This is the fixed half of a drone arm's folding joint. Origin: arm axis at the mating face; x outward along the arm, z along the fold pivot, y toward it.

Inboard, a 32 mm tube is bonded in, ending at x -10. Outboard, the moving half meets a 43 mm round face at x 0. Its 16 mm tongue, centred on z 0 with a 1.5 mm washer below, turns 126° on an 8 mm pin at y 28. There its heel lands on your part at x -7, y 18.2, which stops the arm. The pin's 10 mm head slides above the tongue. Disc springs, 15 mm across, press on your outer face at z -17.

On the far side a latch cam turns over y -19. Its bush has an 8 mm spigot, 2.5 mm long, at x -5.5, z 0.4, held by an M5 screw. A spring block, 18 x 8 mm, sits at y -17.5, x -37, with M3 screws at x -32 and -42.

Leads and a hose fill a 21.5 mm circle through the middle. Rotor thrust peaks at 147 N, 395 mm out, and puts about 1.4 kN on the pivot. It works wet and dusty. Quantity: 400 a year.

The pivot pull governs, so I mill this from 7075-T6 and hard anodise it against wear and spray.

The tongue runs in a fork, 19 mm wide. Both ears are 7.5 mm thick, and the upper is bored to 10 mm for the pin's head. Each ear stands on a 12 mm long foot. With half of 1.4 kN acting 9.8 mm above the fork's floor, the lower ear sees 700 x 9.8 / (7.5 x 12² / 6) = 38 MPa before any notch effect. A 1.5 mm radius at the fork's root keeps that effect down. Both ears are reamed in one setting so that the pin runs true, and 0.05 mm over size, because a 50 µm hard coat closes each bore by that much.

The sleeve is 36 mm across and grips the tube over 41 mm, with 0.15 mm of glue all round. A 22 mm way passes the leads. It leaves 8 mm of metal under the cam's flat, enough for the bush's seat and 5.5 mm of M5 thread. The seat too is bored 0.05 mm over size for the coat, and the M5 thread is plugged while the part is anodised. The spring block gets its own flat, and its two screws pass on into the bonded tube.

The model, in OpenSCAD:

```openscad
// Hinge root.

$fn = 96;
eps = 0.01;

TUBE_D = 32;
BOND = 0.3;
SLEEVE_D = 36;
COLLAR_D = 43;
FLARE = 3;
CHEEK_BLEND = 6.5;
ROOT_L = 51;
ROOT_FLOOR = 10;
WAY_D = 22;
COLLAR_L = 12;
PIVOT_D = 8;
PIVOT_Y = 28;
EAR_R = 7.5;
EAR_SPAN = 34;
TONGUE_W = 16;
SPACER_T = 1.5;
EAR_BACK = 22;
EAR_BLEND = 2.2;
FORK_BLEND = 1.5;
FORK = [-TONGUE_W / 2 - SPACER_T, TONGUE_W / 2 + SPACER_T];
RELIEF_Y = 18.2;
PIVOT_HEAD_D = 10;
CAM_FLAT = 19;
CAM_X = -5.5;
BUSH_SEAT_D = 8;
BUSH_SUNK = 2.5;
BUSH_OFFSET = 0.4;
CAM_SCREW_D = 5;
KEEPER_FLAT = 17.5;
KEEPER_X = -37;
KEEPER_L = 18;
KEEPER_PITCH = 10;
KEEPER_SCREWS = [KEEPER_X - KEEPER_PITCH / 2, KEEPER_X + KEEPER_PITCH / 2];

// Fills an inner corner: the triangle a, centre, b less the circle about centre.
module blend(a, centre, b, r) {
    difference() {
        polygon([a, centre, b]);
        translate(centre) circle(r);
    }
}

// A profile of (radius, height) revolved about the x axis, with its height along -x.
module turned(profile) {
    rotate([0, -90, 0]) rotate_extrude() polygon(profile);
}

// A block below y = -flat, between two x.
module flat_cut(x0, x1, flat) {
    translate([x0, -COLLAR_D, -COLLAR_D / 2])
        cube([x1 - x0, COLLAR_D - flat, COLLAR_D]);
}

// A hole from a point outwards along -y.
module side_hole(d, start) {
    translate(start) rotate([90, 0, 0]) cylinder(d = d, h = COLLAR_D);
}

module collar() {
    cheek = EAR_SPAN / 2;
    blend_z = cheek + CHEEK_BLEND;
    blend_y = sqrt(pow(COLLAR_D / 2 + CHEEK_BLEND, 2) - pow(blend_z, 2));

    translate([-COLLAR_L, 0, 0]) rotate([90, 0, 90]) linear_extrude(COLLAR_L) {
        circle(d = COLLAR_D);
        translate([0, -cheek]) square([RELIEF_Y, EAR_SPAN]);
        for (side = [0, 1]) mirror([0, side])
            blend([0, 0], [blend_y, blend_z], [blend_y, cheek], CHEEK_BLEND);
    }
}

module sleeve() {
    r = SLEEVE_D / 2;
    turned(concat(
        [[0, COLLAR_L - 1], [r + FLARE, COLLAR_L - 1]],
        [for (a = [-90 : -3.75 : -180])
            [r + FLARE + FLARE * cos(a), COLLAR_L + FLARE + FLARE * sin(a)]],
        [[r, ROOT_L], [0, ROOT_L]]
    ));
}

// The eye, on a neck as long as the collar, which blends into the mating face.
module knuckle() {
    blend_y = PIVOT_Y - sqrt(pow(EAR_R + EAR_BLEND, 2) - pow(EAR_BLEND, 2));

    hull() {
        translate([0, PIVOT_Y]) circle(EAR_R);
        polygon([[-COLLAR_L, EAR_BACK], [0, PIVOT_Y - 1], [0, PIVOT_Y]]);
    }
    polygon([
        [0, RELIEF_Y - eps], [0, PIVOT_Y],
        [-COLLAR_L, EAR_BACK], [-COLLAR_L, RELIEF_Y - eps]
    ]);
    blend([0, PIVOT_Y], [EAR_BLEND, blend_y], [-1, blend_y], EAR_BLEND);
}

module bore() {
    r = (TUBE_D + BOND) / 2;
    turned([
        [0, -eps], [WAY_D / 2 + 1 + eps, -eps], [WAY_D / 2, 1],
        [WAY_D / 2, ROOT_FLOOR], [r, ROOT_FLOOR], [r, ROOT_L - 0.5],
        [r + 0.5 + eps, ROOT_L + eps], [0, ROOT_L + eps]
    ]);
}

// Takes a knuckle away between two heights, and leaves a fillet at the foot of what stands.
module clear_knuckle(low, high) {
    translate([-ROOT_L, 0, 0]) rotate([90, 0, 90]) linear_extrude(2 * ROOT_L)
        offset(r = FORK_BLEND) offset(delta = -FORK_BLEND)
            translate([RELIEF_Y, low]) square([COLLAR_D - RELIEF_Y, high - low]);
}

module hinge_root() {
    difference() {
        union() {
            collar();
            translate([0, 0, -EAR_SPAN / 2]) linear_extrude(EAR_SPAN) knuckle();
            sleeve();
        }
        bore();
        flat_cut(-ROOT_L - 1, ROOT_L, CAM_FLAT);
        translate([0, PIVOT_Y, -EAR_SPAN]) cylinder(d = PIVOT_D, h = 2 * EAR_SPAN);

        clear_knuckle(FORK[0], FORK[1]);
        translate([0, PIVOT_Y, 0]) cylinder(d = PIVOT_HEAD_D, h = EAR_SPAN);
        flat_cut(KEEPER_X - (KEEPER_L + 1) / 2, KEEPER_X + (KEEPER_L + 1) / 2, KEEPER_FLAT);
        side_hole(CAM_SCREW_D, [CAM_X, 0, BUSH_OFFSET]);
        side_hole(BUSH_SEAT_D, [CAM_X, BUSH_SUNK - CAM_FLAT, BUSH_OFFSET]);
        for (x = KEEPER_SCREWS)  // tapped through sleeve and tube in one go, once they are bonded
            side_hole(3, [x, 0, 0]);
    }
}

hinge_root();
```
